A service robot's base has a thin plastic shell on its left side. The shell's rear end wraps round the corner and would flap without support. This part ties it to the chassis.

Positions are from the middle of the robot, x to the left and y to the rear; heights are from the chassis plate's top.
- The shell is 3 mm thick. At chassis height its outside passes x 179, y 205; x 150, y 237; and x 122, y 248. It ends at x 120, where a removable door begins.
- The chassis plate is 5 mm thick, with a hole for a 4.2 × 16 tapping screw from below at x 150, y 205.
- Back the shell for at least 50 mm of height.
- Knocks from feet: 100 N.
- Indoor use, never seen.
- 100 a year.

The shell is curved in plan and slightly bulged in height, and the lug must lie close behind it to be glued. Sintered PA12 follows that surface directly, with 0.1 mm left for the glue.

The backing is a wall 2.9 mm thick and 65 mm high. It starts at x 122, 2 mm short of the shell's cut edge, so the door's gap stays clean. It runs round the corner as far forward as y 195. That gives a long glue line and stiffens the free end of the shell.

At the bottom, from x 140 outward, the corner is filled to a solid foot 14 mm high. The screw passes 5 mm of chassis and bites 11 mm into the foot, in a 3.3 mm pilot hole 12 mm deep, so 2 mm of nylon stays closed above it. Above the foot the lug is only the thin wall, because nothing else there carries load.

The part in FreeCAD (millimetres):

```python
"""Corner lug left. Heights here are from the floor; the chassis plate's top is at 95."""

import math
import FreeCAD as App
import Part
from FreeCAD import Vector

CHASSIS_Z = (90, 95)
BAND_Z = 160
SHELL_WALL = 3
GLUE = 0.1
FLANK_ROWS = [(35, 177, 0, -246, 249), (95, 182, 0, -255, 257), (155, 183, 0, -257, 262), (215, 179, 0, -249, 260)]
NOSE, TAIL, NOSE_FULL, TAIL_FULL = 0.325, 0.16, 3.3, 3  # the round ends' shares of the length, and how full they are
REAR_DOOR_HALF = 120  # half the width of the removable door's opening
Z = Vector(0, 0, 1)
SCREW_D, SCREW_LENGTH, SCREW_GRIP = 4.2, 16, 5
CORNER_FIX = Vector(150, 205, CHASSIS_Z[0])  # the middle of the face under the screw's head


def block(x, y, z):
    return Part.makeBox(x[1] - x[0], y[1] - y[0], z[1] - z[0], Vector(x[0], y[0], z[0]))


def pilot_hole(place):
    """Blind pilot hole, upwards, for a screw that cuts its own thread."""
    bottom, tip = SCREW_GRIP - 0.5, SCREW_LENGTH + 1
    return Part.makeCylinder(round(0.78 * SCREW_D, 1) / 2, tip - bottom, place + Z * bottom, Z)


def rounded_end(half, reach, full, count=16):
    """Points of half a superellipse, from +half round to -half."""
    turns = [math.pi * k / count for k in range(count + 1)]
    sizes = [(abs(math.cos(t)) ** full + abs(math.sin(t)) ** full) ** (-1 / full) for t in turns]
    return [(half * r * math.cos(t), reach * r * math.sin(t)) for t, r in zip(turns, sizes)]


def plan(z, half, spread, front, rear):
    """The base's outline at one height: a round nose and a squarer tail, with straight sides between them."""
    nose, tail = NOSE * (rear - front), TAIL * (rear - front)
    ends = [[(-u, front + nose - v) for u, v in rounded_end(half, nose, NOSE_FULL)], [(u, rear - tail + v) for u, v in rounded_end(half, tail, TAIL_FULL)]]
    return [Vector(x * (1 + spread / 1000 * y / half), y, z) for end in ends for x, y in end]


def spline(points, start, end):
    """A cubic spline through the points, one unit of parameter apart, with these exact end derivatives."""
    last = len(points) - 1
    factors, rests = [0], [start]
    for i in range(1, last):
        factor = 1 / (4 - factors[-1])
        rests.append(((points[i + 1] - points[i - 1]) * 3 - rests[-1]) * factor)
        factors.append(factor)
    slopes = [end]
    for i in range(last - 1, -1, -1):
        slopes = [rests[i] - slopes[0] * factors[i]] + slopes

    poles = [points[0], points[0] + start / 3]
    for i in range(1, last):
        poles.append((points[i] + slopes[i] / 3) * 2 - (points[i + 1] - slopes[i + 1] / 3))
    poles += [points[-1] - end / 3, points[-1]]

    curve = Part.BSplineCurve()
    curve.buildFromPolesMultsKnots(poles, [4] + [1] * (last - 1) + [4], [float(k) for k in range(last + 1)], False, 3)
    return curve.toShape()


def skin(rings, wall, axis):
    """A smooth solid through rings of points, moved inwards by the wall."""
    count, last, moved = len(rings[0]), len(rings) - 1, []
    for j, ring in enumerate(rings):
        normals = []
        for i, point in enumerate(ring):
            steps = [(b - a).normalize() for a, b in ((ring[i - 1], point), (point, ring[(i + 1) % count]))]
            rises = [rings[k + 1][i] - rings[k][i] for k in (j - 1, j) if 0 <= k < last]
            rise = sum((r / r.Length**2 for r in rises), Vector())
            normals.append((steps[0] + steps[1]).cross(rise).normalize())
        way = math.copysign(wall, normals[0].dot(ring[0] - sum(ring, Vector()) / count))
        level = sum(n.dot(axis) for n in normals) / count
        if j in (0, last):
            normals = [n + axis * (level - n.dot(axis)) for n in normals]
        moved.append([point - n * way for point, n in zip(ring, normals)])
    wires = []
    for ring in moved:
        nose, tail = ring[: count // 2], ring[count // 2 :]
        out, back = (tail[0] - nose[-1]).normalize(), (nose[0] - tail[-1]).normalize()
        ends = [spline(e, a * (e[1] - e[0]).Length, b * (e[1] - e[0]).Length) for e, a, b in ((nose, back, out), (tail, out, back))]
        wires.append(Part.Wire([ends[0], Part.makeLine(nose[-1], tail[0]), ends[1], Part.makeLine(tail[-1], nose[0])]))
    return Part.makeLoft(wires, True, False, False, 8)


def flank(wall):
    return skin([plan(*row) for row in FLANK_ROWS], wall, Z)


def backing(x, y, top, foot):
    """A wall that lies close behind the flank, on a foot that is screwed to the chassis."""
    wall = flank(SHELL_WALL + GLUE).common(block(x, y, (CHASSIS_Z[1], top)))
    room = flank(2 * SHELL_WALL).cut(block(*foot, (CHASSIS_Z[1] - 1, CHASSIS_Z[1] + 14)))
    return wall.cut(room)


def make_corner_lug_left():  # holds the side shell's rear end
    lug = backing((REAR_DOOR_HALF + 2, 200), (195, 280), BAND_Z, ((140, 200), (190, 280)))
    return lug.cut(pilot_hole(CORNER_FIX))


result = make_corner_lug_left()
Part.show(result)
```
